The piston of a tool changer's lock moves a cam by air at 6 bar, on either side, at about 50 mm/s. Datum: the cylinder's open end.

The cylinder is Ø40, hard anodised, with its floor at 21 mm and a Ø20 rod hole through it. The lower face of the head sits at 2 mm when open and 8.5 mm when locked. Without a tool it must stop at 11.5, against the floor. Air enters through the cylinder's wall, under the piston by a mouth from 1.4 to 3.8 mm and over it by one from 16.25 to 18.75; the piston's seal must not run over either.

It carries:
- an O-ring 36 × 2;
- a ring magnet 34 × 26 × 3, glued on the head's upper side, which must never take the stop's blow;
- a cam with a Ø10.05 centring bore, 2.5 deep, whose foot is at 35 mm when locked. An M5 screw holds it and reaches 4.5 mm below that foot.

A Ø14 spring pushes from below; its upper end is at 24 mm when locked. Air under the piston must not leak out at the cam. Make five a year.

Air pushes with 1,257 mm² × 0.6 MPa = 754 N, which aluminium 6061-T6 carries easily. Head, rod and seal groove are turned in one chucking. The whole piece is anodised, since bare aluminium would gall in the cylinder.

Head and rod are 0.1 mm under their bores, which leaves play after coating. The Ø36.6 groove squeezes the 2 mm cord by 15%. Its lower side is at 4 mm when open and its upper side at 16.1 against the floor, so the seal stays between the two air mouths.

The head is 6 thick. A Ø25.9 hub stands 3.5 above it, 0.5 higher than the magnet, so the hub meets the cylinder's floor and the magnet doesn't.

A Ø15 pocket, 15.5 deep, takes the spring inside the rod. The M5 hole from the other end is blind, with 1.8 mm of metal left between its drill point and the pocket, so the air stays in. A Ø9.96 pilot centres the cam.

The part in FreeCAD (millimetres):

```python
"""Piston. z = 0 is the head's lower face, 8.5 mm above the cylinder's open end when locked; z points toward the cam."""

import math
import FreeCAD as App
import Part
from FreeCAD import Vector

FIT = 0.04  # play of a pilot or a running fit, off the shaft
PITCH = {1.6: 0.35, 3: 0.5, 4: 0.7, 5: 0.8, 6: 1, 8: 1.25}  # metric coarse threads
TAP_DRILL = {1.6: 1.25, 3: 2.5, 4: 3.3, 5: 4.2, 6: 5, 8: 6.8}
COVER_H = 4
BORE_D = 40
BORE_H = 21
STEM_D = 20
SPIGOT_H = 2
STROKE = 6.5
LOCK_SPRING = dict(wire=2, outer=14, active_coils=10, free_length=48, fitted_length=36, shot_peened=True)
SPRING_ROOM = LOCK_SPRING["outer"] + 1
SPRING_SINK = 8
PISTON_H, HUB_D, PISTON_L, CAM_PILOT, CAM_TAP, TAKE_UP = 6, 26, 26.5, 10, 8, 3
HUB_H = BORE_H - SPIGOT_H - STROKE - TAKE_UP
PISTON_GROOVE = (36.6, 2, 4.6)  # root, from, to: for an O-ring 36 x 2
PISTON_ROOM = LOCK_SPRING["fitted_length"] - SPRING_SINK - COVER_H - SPIGOT_H - STROKE
PISTON_OUT = [(BORE_D - 0.1, 0, 0.8), (BORE_D - 0.1, PISTON_H, 0.3), (HUB_D - 0.1, PISTON_H), (HUB_D - 0.1, HUB_H, 0.3),
              (STEM_D - 0.1, HUB_H), (STEM_D - 0.1, PISTON_L, 0.8), (CAM_PILOT - FIT, PISTON_L), (CAM_PILOT - FIT, PISTON_L + 2, 0.3)]
PISTON_IN = [(SPRING_ROOM, 0, 0.5), (SPRING_ROOM, PISTON_ROOM)]


def corners(contour, bore=False):
    """A contour's points (diameter, z), with its chamfers worked out."""
    points = []
    for k, (d, z, *edge) in enumerate(contour):
        if not edge:
            points.append((d, z))
            continue
        for n in (k - 1, k + 1):
            if 0 <= n < len(contour):
                share = edge[0] / math.hypot((contour[n][0] - d) / 2, contour[n][1] - z)
                points.append((d + (contour[n][0] - d) * share, z + (contour[n][1] - z) * share))
            else:
                points.append((d + edge[0] * (2 if bore else -2), z))
    return points


def half_section(contour, bore=False):
    points = [Vector(d / 2, 0, z) for d, z in corners(contour, bore)]
    start = Vector(0, 0, points[0].z)
    end = Vector(0, 0, points[-1].z)
    return Part.Face(Part.makePolygon([start, *points, end, start]))


def bore_section(contour):
    return half_section(contour, bore=True)


def revolve(section):
    return section.revolve(Vector(0, 0, 0), Vector(0, 0, 1), 360)


def groove(d1, z1, z2, d2=100):
    base = Vector(0, 0, z1)
    return Part.makeCylinder(d2 / 2, z2 - z1, base).cut(Part.makeCylinder(d1 / 2, z2 - z1, base))


def hole(d, depth, point=False):
    shape = Part.makeCylinder(d / 2, depth, Vector(0, 0, -depth))
    if point:
        point_h = d / 2 / math.tan(math.radians(70))
        shape = shape.fuse(Part.makeCone(0, d / 2, point_h, Vector(0, 0, -depth - point_h)))
    return shape


def drilled_depth(size, depth):
    return depth + 3 * PITCH[size]


def tapped_hole(size, depth):
    return hole(size, depth).fuse(hole(TAP_DRILL[size], drilled_depth(size, depth), point=True))


piston = revolve(half_section(PISTON_OUT))
piston = piston.cut(revolve(bore_section(PISTON_IN)))
piston = piston.cut(groove(*PISTON_GROOVE))
# blind, to keep the lock air in
piston = piston.cut(tapped_hole(5, CAM_TAP).translated(Vector(0, 0, PISTON_L + 2)))

result = piston.removeSplitter()
Part.show(result)
```
